- One side of the gearbox that swings a toy robot's arms. It also helps to mount the box.
- Datum, mm: crankshaft axis at y 0, z 0; x outward along it; gear train along y.
- Case rim at x 15, y −29.2 to 61.2, z ±12.2; bosses for 2.6 screws, with 5 diameter spigots, 0.8 proud, at (y −8, z −14.4) and (44, 14.4).
- Gears end at x 7.8 (y 37.5), 11.2 (y 25) and 14.6 (y 12.5), on loose 2 diameter pins that reach x 16. Motor face at x −0.6, centred on y 51.75.
- The crank's 7 diameter hub passes through; its disc starts at x 17.2.
- An arm lever rocks on an 11.5 diameter journal at y −20, with up to 17 N across it; its collar starts at x 17.2.
- The trunk offers 4.4 diameter spigots along z at x 23, y 22 and 47, with seats at z 2 and ends at z 0.1. Each takes a 2.6 screw with an 8 diameter flange.
- 50,000 a year.

With the crank and lever starting at x 17.2, the plate can be 2 mm thick and no more: it ends at x 17. Both turn directly in it, the crank's hub in a tapered bore and the lever in one of 11.7 mm. The lever's load gives 17 / (11.5 × 2) = 0.7 MPa, which suits greased PA6.

Holding crank and lever in one moulding keeps their distance, which sets the arm's swing, free of assembly error.

Two lugs, 10 mm wide and about 2 mm thick, reach out to the trunk's spigots. Their slots are 4.7 mm wide and open outward, so the mould forms them without a slide.

Inside, posts of three lengths stop 0.1 mm above the gears, and two more hold the motor back. Blind holes trap the gear pins.

CAD program (build123d, mm):

```python
"""Body gear lid."""

import math
from build123d import *

sides = (1, -1)
wall = 2
draft = 1
pin_draft = 0.6
gap = 0.15  # a side, between mouldings that fit or run
shoulder_z = 299
clear_d = 2.9
boss_d = 5.8
spigot_d = 5


def spot(axis, at, height):
    a, b = at[:2]
    return Vector({"x": (height, a, b), "y": (a, height, b), "z": (a, b, height)}[axis])


def lean(length, degrees=draft):
    return abs(length) * math.tan(math.radians(degrees))


def polar(radius, degrees, centre=(0, 0)):
    return centre[0] + radius * math.cos(math.radians(degrees)), centre[1] + radius * math.sin(math.radians(degrees))


def rect(a0, a1, b0, b1, r=0):
    return [(a0, b0, r), (a1, b0, r), (a1, b1, r), (a0, b1, r)]


def outline(corners):
    """A closed wire through corners (a, b) or (a, b, radius)."""
    pts, bends = [Vector(*p[:2]) for p in corners], []
    for k, p in enumerate(pts):
        r, u, v = (*corners[k], 0)[2], (pts[k - 1] - p).normalized(), (pts[(k + 1) % len(pts)] - p).normalized()
        half = math.radians(u.get_angle(v)) / 2
        bends.append([p + u * (r / math.tan(half)), p + (u + v).normalized() * (r / math.sin(half) - r), p + v * (r / math.tan(half))] if r else [p])
    edges = []
    for bend, after in zip(bends, bends[1:] + bends[:1]):
        if len(bend) == 3:
            edges.append(Edge.make_three_point_arc(*bend))
        if (after[0] - bend[-1]).length > 1e-6:
            edges.append(Edge.make_line(bend[-1], after[0]))
    return Wire(edges)


def slab(axis, corners, root, tip, taper=draft):
    """An outline at height root, extruded to tip and narrowing on the way."""
    plane = Plane(spot(axis, (0, 0), root), spot(axis, (1, 0), 0), spot(axis, (0, 0), tip - root))
    flip = round(plane.y_dir.dot(spot(axis, (0, 1), 0)))
    corners = [(p[0], flip * p[1], *p[2:]) for p in corners]
    if sum(p[0] * q[1] - p[1] * q[0] for p, q in zip(corners, corners[1:] + corners[:1])) < 0:
        corners.reverse()
    face, way = Face(outline(corners)), Vector(0, 0, abs(tip - root))
    return plane.location * (Solid.extrude_taper(face, way, taper) if taper else Solid.extrude(face, way))


def turned(axis, at, profile):
    """A profile of (radius, height) revolved; one that doesn't start on the axis is a ring."""
    points = [spot(axis, polar(r, 37, at), h) for r, h in profile]
    return Solid.revolve(Face(Wire.make_polygon(points)), 360, Axis(spot(axis, at, 0), spot(axis, (0, 0), 1)))


def peg(axis, at, d, root, tip, taper=pin_draft):
    """A boss, pin or hole of diameter d at its tip, wider toward its root."""
    return turned(axis, at, [(0, root), (d / 2 + lean(tip - root, taper), root), (d / 2, tip), (0, tip)])


def rod(axis, at, d, start, end):
    return peg(axis, at, d, start, end, 0)


gearbox_screws, lug_spigot_d = [(23, 232, 17), (23, 257, 17), (-8, 248, 17)], 4.4
lever_journal_d = 11.5
crank_drop = 20
module = 0.5
wheel_teeth = 40
pinion_teeth = 10
body_pinion_teeth = 17
stage = module * (wheel_teeth + pinion_teeth) / 2
gear_width, layer, first_layer = 3, 3.4, 1.4
gear_pin_d, gear_pin_length, gear_pin_x, pin_play, gear_post_d = 2, 18, -2, 0.05, 3.8  # the pins lie trapped between case and lid
journal_d = 7
journal_draft = 0.5
case_r = 12.2
motor_x = -0.6
motor_flats = 15
body = dict(gears=3, motor=3 * stage + module * (wheel_teeth + body_pinion_teeth) / 2, start=-crank_drop + 3, screws=[(-8, -14.4), (44, 14.4)])
crank_z = shoulder_z - crank_drop


def layer_x(k):
    return first_layer + k * layer


def lid_x(box):
    return layer_x(box["gears"] + 1)


def journal_bore(mouth, end):
    return peg("x", (0, 0), journal_d + gap - 2 * lean(mouth - end, journal_draft), mouth, end, journal_draft)


def case_outline(box):
    end = box["motor"] + motor_flats / 2 + 2
    return [(box["start"] - case_r, -case_r, case_r - 0.1), (end, -case_r, 5), (end, case_r, 5), (box["start"] - case_r, case_r, case_r - 0.1)]


def gear_pins(box):
    """Place and layer of each compound gear, from the motor on."""
    return [((stage * (box["gears"] - k), 0), k) for k in range(box["gears"])]


def gear_lid(box):
    top = lid_x(box)
    with BuildPart() as lid:
        add([slab("x", case_outline(box), top, top + wall), *(rod("x", p, boss_d + 1.6, top, top + wall) for p in box["screws"])])
        add([peg("x", p, gear_post_d, top + 1, layer_x(k + 1) + gear_width + 0.1, 0.5) for p, k in gear_pins(box)])
        add([peg("x", (box["motor"] + 1, s * 7.2), 3, top + 1, motor_x) for s in sides])
        add([rod("x", p, spigot_d + 0.2, top - 1, top + 0.8) for p in box["screws"]] + [rod("x", p, clear_d, top, top + 3) for p in box["screws"]], mode=Mode.SUBTRACT)
    return lid.part


def lid_holes(box, face):
    return [peg("x", p, gear_pin_d + pin_play, 2, gear_pin_x + gear_pin_length + 0.05) for p, _ in gear_pins(box)] + [journal_bore(face, lid_x(box))]


def gearbox_lug(place, root):
    """A lug with an open slot, which a spigot in the torso's back locates."""
    x, along, way, half = place[0], crank_z - place[1], math.copysign(1, place[0]), lug_spigot_d / 2 + gap
    lug = slab("x", rect(along - 5, along + 5, -0.06, wall + 0.06), root, x + way * 4, pin_draft)
    return lug - slab("z", rect(x - way * half, x + way * 8, along - half, along + half, half - 0.05), -1, 3, 0)


with BuildPart() as part:
    add(gear_lid(body))
    add([gearbox_lug(p, lid_x(body) + 1) for p in gearbox_screws[:2]])
    add([*lid_holes(body, lid_x(body) + wall), rod("x", (-crank_drop, 0), lever_journal_d + 0.2, 10, 20)], mode=Mode.SUBTRACT)

result = part.part
```
